Design the lever between a finger knob and two switches in a car's roof control. It tilts on a carriage that also slides 3 mm fore and aft.

Datum: pivot axis; y forward, z up.

- Pivot: a 2 mm grooved pin held in this piece. Carriage lugs at x ±5.35.
- Switch buttons at y ±8.5, z 14.5, 3.5 mm wide. They click after 0.7 mm and 5 N.
- Knob: inner front wall at y 19.5; floor at z −6.1 at y 15, rising 7° forward. Ears at x ±5.15 have windows at y 13.1 to 16.9, z 0.1 to 2.15.
- A leaf spring's V-tip, 6.4 mm wide and rounded to a radius of 1.4 mm, presses down at x −12, y 0. Free, it would reach down to z 13.2. It must centre the tilt.
- Fixed deck at z 9.5, with an opening for the lever at x ±8.7, y −6.3 to 20.2 in mid-slide. Notches 1.6 mm deep, x ±10.65, span y ±7.95 to ±11.15 in mid-slide. At full slide, tilting must be blocked.
- Carriage openings: x ±5.35 up to y 15, x ±8.3 from y 9 to 19.4, and x ±10.65 at y ±6.3 to ±11.7.
- 20 N on the knob, 15 mm from the pivot. 150,000 a year.

A finger's push has to reach a switch with little bending, so the lever is glass-filled nylon (PA6-GF30), moulded along its pin axis.

From a 5 mm hub, an upright 2.6 mm thick rises to a rocker reaching 10 mm each way. It rests 0.25 mm below the buttons; 5.9° of tilt takes up that gap and the 0.7 mm click. The knob's arm is also 2.6 mm thick and 10.2 mm wide. At 20 N the upright carries 20 x 15 / 11.5 = 26 MPa.

Two legs stand on the knob's floor, and a 0.6 mm barb on each side snaps into its windows.

The gate is a pair of cross feet at y ±9, 0.2 mm above the deck. In mid-slide one can drop into its notch. At full slide the ends of both stand over solid deck, and the tilt ends after about 0.2/9.8 rad, or 1.2°, at the rear foot. The front foot meets the deck only beside the opening, where the draft has raised its sole by 0.09 mm; there the tilt ends after about 0.29/9.7 rad, or 1.7°, still far from the click at 5.9°. A ramp on each foot's inner edge lets it ride out of the notch toward the pivot at up to about 4° of tilt; beyond that, and away from the pivot at any tilt that dips it into the notch, the foot blocks the slide until the lever eases back.

An arm to the left carries a V-notch, in which the leaf finds the middle.

The model, in CadQuery:

```python
"""Lever. The pivot axis, the brief's datum, lies here at y 23, z 13.5."""

from math import radians, tan
import cadquery as cq

THIN = 1.6
SKIRT = 1.3
FINE = 0.6  # degrees: draft on guides and deep ribs
PLAY = 0.25
DECK_Z = 23
BOARD_Z = 33
KNOB_REAR = 32.5
KNOB_FRONT = 43.8
KNOB_Z = 5.1
KNOB_SLOPE = 7
LEVER_PIVOT = (23, 13.5)
LEVER_PIN = 2
LEVER_HALF = 5.1
LEVER_T = 2.6
ROCKER_END = 10
ROCKER_TIP = 1.8
ARM_Z = 16.2
GATE_Y = 9
GATE_W = 1.6
GATE_X = 10.4
GATE_GAP = 0.2
FOOT_X, FOOT_RAMP, FOOT_RISE = GATE_X - 2 * PLAY, 1.2, 0.4  # the feet leave room for the side play of lever and slider, and ride out of the notches on a ramp
DETENT = (-12, 40.5, 29.8)
DETENT_W = 6.4
DETENT_V = ((2, 25.7), (3, 27), (3, 28.55), (1.3, 28.1), (-1.1, 25.7))  # half its notch on the lever, which lifts it 0.5 at rest; the halves overlap below the V
SWITCH_H = 5
BARB_Y, BARB_Z, BARB = 38, 15.6, 0.5  # the knob's snaps


def across(points, x1):
    """A side view (y, z), extruded from the middle to x1; it narrows by the draft."""
    return cq.Workplane("YZ").polyline(points).close().extrude(x1, taper=FINE)


def rect(y0, y1, z0, z1):
    return across([(y0, z0), (y1, z0), (y1, z1), (y0, z1)], LEVER_HALF)


def knob_z(y, up=0):
    return KNOB_Z + up + (y - KNOB_REAR) * tan(radians(KNOB_SLOPE))


(y, z), t, top, front = LEVER_PIVOT, LEVER_T, BOARD_Z - SWITCH_H - PLAY, KNOB_FRONT - SKIRT - 0.15
rocker = [
    (y - ROCKER_END, top),
    (y - ROCKER_END, top - ROCKER_TIP),
    (y, top - t - 0.1),
    (y + ROCKER_END, top - ROCKER_TIP),
    (y + ROCKER_END, top),
]
lever = (
    cq.Workplane("YZ")
    .moveTo(y, z)
    .circle(2.5)
    .extrude(LEVER_HALF, taper=FINE)
    .union(rect(y - t / 2, y + t / 2, z, top))
    .union(rect(y, front, ARM_Z - t, ARM_Z))
    .union(across(rocker, LEVER_HALF))
)
for a in (BARB_Y - t, front - t):  # two feet stand in the knob
    lever = lever.union(rect(a, a + t, knob_z(a + t, THIN), ARM_Z))

inner, outer, sole = GATE_Y - GATE_W / 2, GATE_Y + GATE_W / 2, DECK_Z + GATE_GAP
foot = ((inner, top - 1), (inner, sole + FOOT_RISE), (inner + FOOT_RAMP, sole), (outer, sole), (outer, top - 1))
gate_foot = across([(y + u, v) for u, v in foot], FOOT_X)
lever = lever.union(gate_foot).union(gate_foot.mirror("XZ", (0, y, 0)))

barb = [
    (LEVER_HALF - 0.1, BARB_Z - 1.8),
    (LEVER_HALF + BARB + 0.1, BARB_Z - 0.4),
    (LEVER_HALF + BARB + 0.1, BARB_Z),
    (LEVER_HALF - 0.1, BARB_Z),
]
lever = lever.union(
    cq.Workplane("XZ", origin=(0, BARB_Y, 0)).polyline(barb).close().extrude(1.8, both=True)
)
lever = lever.union(lever.mirror("YZ"))

notch = across([(y + u, v) for u, v in DETENT_V], DETENT_W / 2 - DETENT[0])
notch = notch.union(notch.mirror("XZ", (0, y, 0)))
lever = lever.union(notch.mirror("YZ"))

pin = cq.Workplane("YZ").moveTo(y, z).circle(LEVER_PIN / 2).extrude(10, both=True)
result = lever.cut(pin)
```
